On one side of a monitor's tilt joint, springs and a nut stand out from a flat steel cheek, where they look rough and can catch sleeves. Please cover them.

Heights are from the cheek's face, on the bolt's axis. Disc springs 20 mm across fill the space up to 8 mm. The hexagon of the M8 locknut, 13 mm across flats, runs from 8 to 13.5 mm. Above it the nut's round collar, 12.2 mm across, reaches 16 mm. The bolt ends at 16.1 mm. The cheek is round, 36 mm across, and the cover should stay within its edge. With the arm swung right round, that edge stops against the flat side of the clamp on the pole. The clamp's side then leans in over the cheek at 28.8° to the bolt's axis, starting 17.9 mm from it, and the cover must not touch it first.

There is nothing on the cheek to hold the cover. It comes off whenever the nut is retightened, perhaps once a year, and must go back by hand without tools. It carries no load and must not press on the springs. Dry rooms; we build 20,000 mounts a year with one cover each.

With nothing on the cheek to hold it, the cap grips the nut. Three ribs inside reach in to 6.25 mm from the axis, where the nut's flats are at 6.5, so each is squeezed by 0.25 mm. The thin wall flexes between the ribs, which lets the cap be pulled off by hand. For pushing it back, each rib has a 0.6 mm chamfer at 45° on its lower inner edge. Square ends would land on top of the hexagon, which the ribs overlap by 0.25 mm, with nothing to spread them. The cap is turned until the ribs find the flats, then pushed home.

The ribs start 8.5 mm above the cheek, just past the springs, so they touch only the nut.

HDPE stands that flexing. It is injection moulded with a 1.2 mm wall and parted at the mouth. The outside is 23.5 mm across, well within the cheek. The mouth is 21.1 mm wide inside and leaves about half a millimetre around the lowest spring; the taper brings this down to 0.3 mm at the top one.

The cap is 19.3 mm high with an 11 mm radius at the end, and has 18.1 mm inside at the middle, over a bolt that ends at 16.1. The nut's collar sets this height, not the bolt. In a cap 17.8 mm high with a 9 mm radius, the rounded inside would be at 15.7 mm at the collar's edge, 6.1 mm from the axis. The collar reaches 16, so that cap would stop 0.3 mm short of the cheek. More height alone won't do: at 18.6 mm, with the 9 mm radius, the cap would touch the pole clamp before the cheek does. The height and radius chosen leave 0.35 mm over the nut's collar and 0.2 mm beside the clamp. The radius turns the end into a smooth thimble that sleeves slide over. The outer wall tapers slightly, so the cap leaves the mould easily.

The model, in CadQuery:

```python
"""Tilt cap."""

import math

import cadquery as cq

cap_wall = 1.2
nut_grip = 0.25
rib_lead = 0.6  # chamfer that spreads the ribs over the nut's hexagon
bolt_af = 13
tilt_cap_d = 23.5
tilt_cap_h = 19.3
tilt_cap_r = 11  # clears both the nut's collar and the pole clamp
spring_t = 1
tilt_nest, tilt_spring_cone = 3, 0.2  # disc springs in each of two nests, and the height of the cone left in them; a 1.6 washer lies under the nests
tilt_nut_z = 1.6 + 2 * (tilt_nest * spring_t + tilt_spring_cone)


def thimble(inset):
    """The tilt cap's outside, drawn in by inset."""
    r, height = tilt_cap_d / 2 - inset, tilt_cap_h - inset
    return (
        cq.Workplane("XZ")
        .polyline([(0, 0), (r, 0), (r - 0.5, height), (0, height)])
        .close()
        .revolve(360, (0, 0, 0), (0, 1, 0))
        .faces(">Z")
        .edges()
        .fillet(tilt_cap_r - inset)
    )


# three ribs grip flats of the nut, and the wall flexes between them
rib_x, rib_z = bolt_af / 2 - nut_grip, tilt_nut_z + 0.5
rib_top = rib_z + tilt_cap_h
flare = tilt_cap_h * math.tan(math.radians(0.55))
rib_side = (  # seen from the side, with the chamfer at its lower inner edge
    cq.Workplane("XZ", origin=(0, 2, 0))
    .polyline([(rib_x + rib_lead, rib_z), (rib_x + 6, rib_z), (rib_x + 6, rib_top), (rib_x - flare, rib_top), (rib_x, rib_z + rib_lead)])
    .close()
    .extrude(4)
)
rib = (  # seen from the nut, and kept flat-faced so that it cuts cleanly into the rounded end
    cq.Workplane("YZ")
    .polyline([(-0.55, rib_z), (0.55, rib_z), (0.55 + flare, rib_top), (-0.55 - flare, rib_top)])
    .close()
    .extrude(tilt_cap_d)
    .intersect(rib_side)
)
room = thimble(cap_wall)
for angle in (30, 150, 270):
    room = room.cut(rib.rotate((0, 0, 0), (0, 0, 1), angle))

result = thimble(0).cut(room)
```
